- Upright of a rack that stands on a measuring table and holds spare styli.
- Datum: the table's top. The post stands on a foot plate 12 thick.
- A countersunk M8 x 30 screw comes up through the plate, on the post's axis.
- On top lies a rail 45 wide and 45 high. Its upper face must be at 365. An M8 x 60 screw comes down through it on the same axis.
- The rail and all it carries weigh about 70 N, shared by two posts, with a light push when a stylus is set down.
- Beside it, 45 mm from the axis is free all round.
- Indoors, at room temperature. The user may want to clip cables or accessories to it.
- 500 a year.

Between the foot plate at 12 and the rail's underside at 320 the post is 308 long, and each end needs an M8 thread on the axis. Slotted 45 x 45 profile in 6063 does for this, but it must be ordered with a 6.8 mm core bore, which is the tapping size for M8. Many 45 x 45 profiles with 10 mm slots have a 10 mm bore for M12, and no M8 thread can be cut in that. The whole job is two saw cuts and two taps, with no milling or welding.

Each thread is 21 deep. The lower screw enters by 30 - 12 = 18 mm and the upper by 60 - 45 = 15 mm, so neither bottoms.

Half of 70 N is nothing for this section. Its width counts for more: a 45 mm square end stands firmly on the plate and carries the rail over its full width, so the rack doesn't rock when a stylus is set down. The four 10 mm slots take clips and accessories anywhere along the height.

CAD program (build123d, mm):

```python
"""Rack post. Its lower end is at z = 0, which is 12 above the table's top; RACK_TOP counts from the table."""

from build123d import *

PROFILE = 45
RACK_TOP = 365
RACK_FOOT_T = 12
PROFILE_BORE = 6.8
UP = (0, 0, 1)


def middle(pair):
    return sum(pair) / 2


def span(pair):
    return pair[1] - pair[0]


def post(d, z, mode=Mode.ADD):
    """A round bar on the z axis between two heights."""
    with Locations((0, 0, middle(z))):
        Cylinder(d / 2, abs(span(z)), mode=mode)


def holes(places, d, depth, start=0):
    """Holes that run down each place's z axis, from start below it."""
    with Locations(*places):
        post(d, (-start - depth, -start), Mode.SUBTRACT)


def outline(points, radius=0):
    """A closed figure; radius rounds every corner, or is a list with one for each."""
    radii = radius if isinstance(radius, (list, tuple)) else [radius] * len(points)
    with BuildSketch() as figure:
        Polygon(*points, align=None)
        for point, r in zip(points, radii):
            if r:
                fillet(figure.vertices().sort_by_distance(point)[0], r)
    return figure.sketch


def along_z(section, z, mode=Mode.ADD):
    """Extrudes a plan between two heights."""
    extrude(Plane.XY.offset(z[0]) * section, amount=span(z), dir=UP, mode=mode)


OVER = Rot(0, 180, 0)


def rack_section():
    """45 x 45 profile with four slots of 10."""
    h = PROFILE / 2
    with BuildSketch() as section:
        RectangleRounded(PROFILE, PROFILE, 3)
        Circle(PROFILE_BORE / 2, mode=Mode.SUBTRACT)
        side = [(h + 1, 5), (h - 5, 5), (h - 5, 10), (h - 9, 10), (h - 14, 5)]
        with PolarLocations(0, 4):
            add(outline(side + [(x, -y) for x, y in side[::-1]], [0, 0.5, 1, 1, 1, 1, 1, 1, 0.5, 0]), mode=Mode.SUBTRACT)
    return section.sketch


length = RACK_TOP - PROFILE - RACK_FOOT_T
with BuildPart() as p:
    along_z(rack_section(), (0, length))
    holes([OVER, Pos(0, 0, length)], 8, 21)

result = p.part
```
